Design the nut that clamps a 100 mm grinding disc. Datum: the disc's seat on the inner flange, measured outward.

The spindle's M10 x 1.5 thread runs from -5 to +8 mm, the last 1 mm chamfered. Discs are 1 to 6 mm thick with a 16 mm bore. The inner flange has a 15.9 mm spigot that stands up to +2 mm; inside it a 13.3 mm bore is free down to -4.5 mm. The flange grips the disc on a ring from 22 to 29 mm diameter, and the nut must press on the same ring and nowhere else.

Users turn it with a pin wrench: two 3 mm pins, 20 mm apart. Grinding drag, up to 1.5 N·m at stall, acts to tighten it. It lies close to the work, among sparks and grit, and comes off at every disc change. 20,000 a year, not counting spares.

The thick disc settles the shape. With 6 mm on the seat, only 2 mm of spindle thread stands beyond the disc, too little for a plain nut. I add a 13 mm hub that reaches 5 mm through the disc into the flange's bore, so 6 mm of full thread still engages. With a 1 mm disc the hub stops 0.5 mm short of the bore's floor.

The flange part is 29 mm across and 5 mm thick. A relief 1.5 mm deep runs from the hub out to 22 mm. It confines the grip to the required ring and also takes the spigot, which stands 1 mm through the thinnest disc.

Two 3.5 mm holes, 20 mm apart, go right through, so grit can be pushed out of them; they cut 0.75 mm into the gripping ring. The outer edge is chamfered and the thread countersunk.

It is turned from 11SMnPb30 bar, drilled, tapped, tumbled and blackened: free-cutting steel keeps a part with this much turning cheap.

The part in CadQuery (millimetres):

```python
"""Flange nut. z = 0 is the face that grips the disc, so it lies the disc's thickness (1 to 6 mm) beyond the brief's datum; z points outward."""

import cadquery as cq

SPINDLE_THREAD = 10
NUT_D = 29
NUT_T = 5
NUT_HUB_D = 13
NUT_PCD = 20
NUT_HOLE_D = 3.5
NUT_COUNTERSINK = 11
RELIEF_D = 22
NUT_RELIEF = 1.5
NUT_HUB_L = 5


def turned(profile):
    """An (r, z) outline revolved about z."""
    return cq.Workplane("XZ").polyline(profile).close().revolve(360, (0, 0, 0), (0, 1, 0))


def ring(bore, outside, width):
    return cq.Workplane("XY").circle(outside / 2).circle(bore / 2).extrude(width)


NUT_OUTSIDE = [(NUT_HUB_D / 2, -NUT_HUB_L), (NUT_HUB_D / 2, 0), (NUT_D / 2, 0), (NUT_D / 2, NUT_T - 0.6), (NUT_D / 2 - 0.6, NUT_T)]

nut = (
    turned([(0, -NUT_HUB_L), *NUT_OUTSIDE, (0, NUT_T)])
    .cut(ring(NUT_HUB_D, RELIEF_D, NUT_RELIEF))
    .faces(">Z")
    .workplane(origin=(0, 0, NUT_T))
    .cskHole(SPINDLE_THREAD, NUT_COUNTERSINK, 90)
    .faces(">Z")
    .workplane(origin=(0, 0, NUT_T))
    .pushPoints([(NUT_PCD / 2, 0), (-NUT_PCD / 2, 0)])
    .hole(NUT_HOLE_D)
)

result = nut
```
